The operator of a large milling machine stands at a console beside it. Design the console's main body; separate side sheets, with fans, close its two ends.

- It stands on two steel tubes whose tops are 40 mm above the floor. They lie 400 mm apart and take M6 screws at 260 and 420 mm from the console's rear edge.
- Its rear faces the machine's wall, 35 mm away. Cables come in there.
- Operator panel: front plate 520 x 640 mm, 9 kg, with a box of 456 x 576 mm and 60 mm depth behind it. Its screen is centred 120 mm above the plate's middle. Its M5 screws are on 490 x 610 mm and enter two tapped steel strips, 28 x 640 x 6 mm, welded behind the main body's sheet.
- One emergency stop, for a 22 mm panel hole, beside the panel and low enough to hit without looking.
- The screen should be near 1.3 m above the floor, tilted back for a standing user.
- Depth at most 650 mm, length 800 mm. 12 a year.

Floor, front, sloping desk and top are one strip of 3 mm S235 sheet, laser-cut and folded three times. The front therefore has no weld across it to dress. The rear stays open: the wall covers it, and the cables need a way in.

The front rises 820 mm. From there the desk leans back 30 degrees from upright over 1,080 mm. With the panel in the desk's middle, the screen's centre, 120 mm further up, would be 1.43 m above the floor, 0.13 m higher than asked. The window, the panel's screw holes and the emergency stop's hole therefore lie 150 mm further down the desk. That brings the screen to 1.30 m and the panel's centre to 1.20 m, and leaves 70 mm between the panel and the fold below it. The shell is 590 mm deep and 794 mm long, so that a 3 mm side sheet fits at each end.

The window, 460 x 580 mm, gives the panel's box 2 mm all round and leaves a rim for its screws. The emergency stop's 22.5 mm hole sits 70 mm beside the panel, toward its lower edge and 0.98 m above the floor. Four 6.6 mm holes in the bottom match the tubes.

CAD program (build123d, mm):

```python
"""Console shell. x runs from its rear edge to the front, y along its length from the middle, and z up from its underside, which is 40 mm above the floor."""

import math
from build123d import *

UP = (0, 0, 1)
BACK = (0, 1, 0)
OUT = (1, 0, 0)
SIDES = (1, -1)
BELOW = (Align.CENTER, Align.CENTER, Align.MAX)


def both(*values):
    return [s * v for v in values for s in SIDES]


def grid(xs, ys):
    return [(x, y) for x in xs for y in ys]


CLEAR = {3: 3.4, 4: 4.5, 5: 5.5, 6: 6.6, 8: 9, 10: 11, 12: 13.5, 16: 17.5, 20: 22, 24: 26}  # ISO 273 medium
SHEET = 3
CONSOLE_W = 590
CONSOLE_L = 800
CONSOLE_KNEE = 820
CONSOLE_ANGLE = 60
CONSOLE_SLOPE = 1080
CONSOLE_TOP = (CONSOLE_W - CONSOLE_SLOPE * math.cos(math.radians(CONSOLE_ANGLE)), CONSOLE_KNEE + CONSOLE_SLOPE * math.sin(math.radians(CONSOLE_ANGLE)))
CONSOLE = [(0, 0), (CONSOLE_W, 0), (CONSOLE_W, CONSOLE_KNEE), CONSOLE_TOP, (0, CONSOLE_TOP[1])]
PANEL_DROP = 150  # from the desk's middle down to the panel's, so that the screen is 1.30 m above the floor
DESK = Pos((CONSOLE_W + CONSOLE_TOP[0]) / 2, 0, (CONSOLE_KNEE + CONSOLE_TOP[1]) / 2) * Rot(0, CONSOLE_ANGLE, 0) * Rot(0, 0, 90) * Pos(0, -PANEL_DROP)
CONSOLE_FEET = grid((260, 420), both(200))
PANEL_SIZE, OPERATOR_SCREWS, STOP_BUTTON = (520, 640), grid(both(245), both(305)), (330, -250)


def at(x, y, z, up=UP, along=None):
    """A place whose z axis points along up."""
    return Location(Plane((x, y, z), x_dir=along or (BACK if up[0] else OUT), z_dir=up))


def outline(*points, mode=Mode.ADD):
    area = sum(a[0] * b[1] - a[1] * b[0] for a, b in zip(points, points[1:] + points[:1]))
    Polygon(*(points if area > 0 else points[::-1]), align=None, mode=mode)


def drilled(points, up, d, depth):
    """Holes into the face that looks along up."""
    with Locations(*[at(*p, up) for p in points]):
        Cylinder(d / 2, depth, align=BELOW, mode=Mode.SUBTRACT)


def level(points, z):
    return [(x, y, z) for x, y in points]


def shifted(points, by):
    """An open line of straights, moved to its left."""
    ways = [(Vector(b) - Vector(a)).normalized() for a, b in zip(points, points[1:])]
    lefts = [Vector(-w.Y, w.X) for w in ways]
    moved = [Vector(p) + (a + b) * (by / (1 + a.dot(b))) for p, a, b in zip(points, lefts[:1] + lefts, lefts + lefts[-1:])]
    return [(p.X, p.Y) for p in moved]


def folded(points, t, radius=None, plane=Plane.XY):
    """The section of a bent sheet: one face runs through points, and the metal lies to their left."""
    radius, other = radius or 1.5 * t, shifted(points, t)
    with BuildSketch(plane) as shape:
        outline(*points, *other[::-1])
        for a, b, c, twin in zip(points, points[1:], points[2:], other[1:]):
            turns_left = (Vector(b) - Vector(a)).cross(Vector(c) - Vector(b)).Z > 0
            for corner, outside in ((b, turns_left), (twin, not turns_left)):
                fillet(shape.vertices().sort_by_distance((*corner, 0))[0], radius + t * outside)
    return shape.sketch


with BuildPart() as shell:
    extrude(folded(CONSOLE, SHEET, plane=Plane.XZ), CONSOLE_L / 2 - SHEET, both=True)
    drilled(level(CONSOLE_FEET, SHEET), UP, CLEAR[6], SHEET)
    with BuildSketch(Plane(DESK)):
        RectangleRounded(PANEL_SIZE[0] - 60, PANEL_SIZE[1] - 60, 8)
        with Locations(*OPERATOR_SCREWS):
            Circle(CLEAR[5] / 2)
        with Locations(STOP_BUTTON):
            Circle(11.25)  # IEC 60947-5-1, 22 mm
    extrude(amount=-SHEET, mode=Mode.SUBTRACT)

result = shell.part
```
